Please design the replaceable body of the fixed contact for one pole of a 250 A contactor. It holds a silver facing at the right place and angle, and takes its current and heat into the arc horn.

The horn is a copper bar, 25 mm wide and 6 mm thick. Datum is the M8 thread in its flat low side; x points into the horn, z out from the panel. The thread is 6 mm deep, with a live winding 3 mm behind it. From z 5 the horn's outside curves away on a 36 mm radius to its top at z 41.

The facing is 14 × 23 mm. The middle of its underside lies at x 9.8, z 37.1, and it rises at 23° toward +x. The moving contact lands on it with up to 59 N, a million times. When they part, the arc must pass from the facing to the horn in the +x direction.

Fitters change it on the panel with ordinary tools. 2,000 a year, plus spares.

The facing sits over the horn's curve and slopes at 23°, so the body is a wedge with a leg. A bent strip couldn't fill that shape. I mill it from copper bar, braze the silver on, then tin the copper.

The leg is 8 mm thick and as wide as the horn, 25 mm. Across its 9 mm bolt hole it still carries 250 / (16 × 8) = 2.0 A/mm². With a 2 mm washer, an M8 × 16 bolt ends flush with the back of the horn and can't reach the winding.

Above the leg, the inside is hollowed to the horn's 36 mm radius. That passes heat over a large face, and the hook over the bend keeps the contact from turning on its single bolt.

The sloping seat ends 1 mm beyond the silver. There the copper stands only about 4.5 mm above the horn, so the arc has a short step to cross. The leg ends 10 mm below the bolt's centre, which supports all of an 18 mm washer.

The model, in OpenSCAD:

```openscad
// Fixed contact. The origin lies on the axis of the blowout, the winding behind the horn,
// midway across the bar. The brief's datum, the M8 thread in the horn's face, is at x -44, z 2;
// the axes point the same way.

$fn = 192;
eps = 0.01;

function polar(point, length, angle) = point + length * [cos(angle), sin(angle)];

// A point of a frame at (x, z) in the side view, its x axis raised by angle.
function spot(origin, angle, point) =
    origin + [point.x * cos(angle) - point.y * sin(angle),
              point.x * sin(angle) + point.y * cos(angle)];

CLEAR_8 = 9;  // ISO 273 clearance hole
LEAN = 18;
CORNER = [130, 356];
PLATE = 10;
CORE_L = 158;
POLE_T = 8;
SHIM_T = 0.2;  // a brass shim, clamped between core and pole face, is the magnet's residual gap
POLE_Z = -PLATE - CORE_L - SHIM_T - POLE_T;
SWING = 15;  // degrees to the pole face
TOUCH = 12;  // degrees until the main contacts meet
EDGE_R = 1;
PRISM_T = 5;
SEAT_R = 3;
SEAT_ANGLE = 15;  // the edge bears this far round the seat, in the line of its load
PIVOT = [PRISM_T - EDGE_R, POLE_Z + SEAT_R - (SEAT_R - EDGE_R) * cos(SEAT_ANGLE)];

// A point of the armature in the yoke's frame, so many degrees toward closed.
function swung(angle, point) =
    spot(PIVOT, -angle, polar([0, 0], SEAT_R - EDGE_R, 90 + SWING + SEAT_ANGLE) + point);

UPRIGHT_X = 15;
BAR_W = 25;
CARRIER_X = UPRIGHT_X + PLATE;
WING_T = 20;
BRACKET_X = CARRIER_X + WING_T;
BRACKET_T = 5;
FULCRUM = [BRACKET_X + BRACKET_T / 2, 38.5];
FINGER_ANGLE = 17;
FINGER_T = 8;
TIP_X = 88;
TAIL_PIN_X = 4;

// A point of the finger in the armature's frame.
function finger(point) = spot(FULCRUM, FINGER_ANGLE, [-TAIL_PIN_X, -FINGER_T / 2] + point);

TIP_L = 14;
TIP_T = 2.5;
BLOWOUT = [345, 221];
HORN_T = 6;
HORN_X = 44;
HORN_TOP = 43;
HORN_R = 30;
FIXED_T = 8;
FIXED_END = -8;
FIXED_BOLT = 2;
FIXED_ROUND = 5;

// A point of the fixed tip, seen from the blowout's centre.
function fixed_tip(point) =
    spot(CORNER, LEAN, swung(TOUCH, finger([TIP_X, -2 * TIP_T] + point))) - BLOWOUT;

// A rectangle between two x and two y.
module span(xs, ys, radius) {
    offset(r = radius)
        translate([xs[0] + radius, ys[0] + radius])
            square([xs[1] - xs[0] - 2 * radius, ys[1] - ys[0] - 2 * radius]);
}

back = -HORN_X - FIXED_T;
nose = fixed_tip([TIP_L / 2 + 1, 0]);
slope = LEAN + FINGER_ANGLE - TOUCH;
shoulder = [back, nose.y - (nose.x - back) * tan(slope)];

module profile() {
    difference() {
        hull() {
            polygon([[back, FIXED_END], [nose.x, FIXED_END], nose]);
            // the rounded shoulder, tangent to the back and the slope
            translate(shoulder + FIXED_ROUND * [1, tan(slope) - 1 / cos(slope)])
                circle(r = FIXED_ROUND);
        }
        span([-HORN_X, HORN_X], [-HORN_TOP * 2, HORN_TOP], HORN_R + HORN_T);
    }
}

difference() {
    rotate([90, 0, 0])
        linear_extrude(height = BAR_W, center = true)
            profile();
    translate([back - eps, 0, FIXED_BOLT])
        rotate([0, 90, 0])
            cylinder(d = CLEAR_8, h = FIXED_T + 1 + eps);
}
```
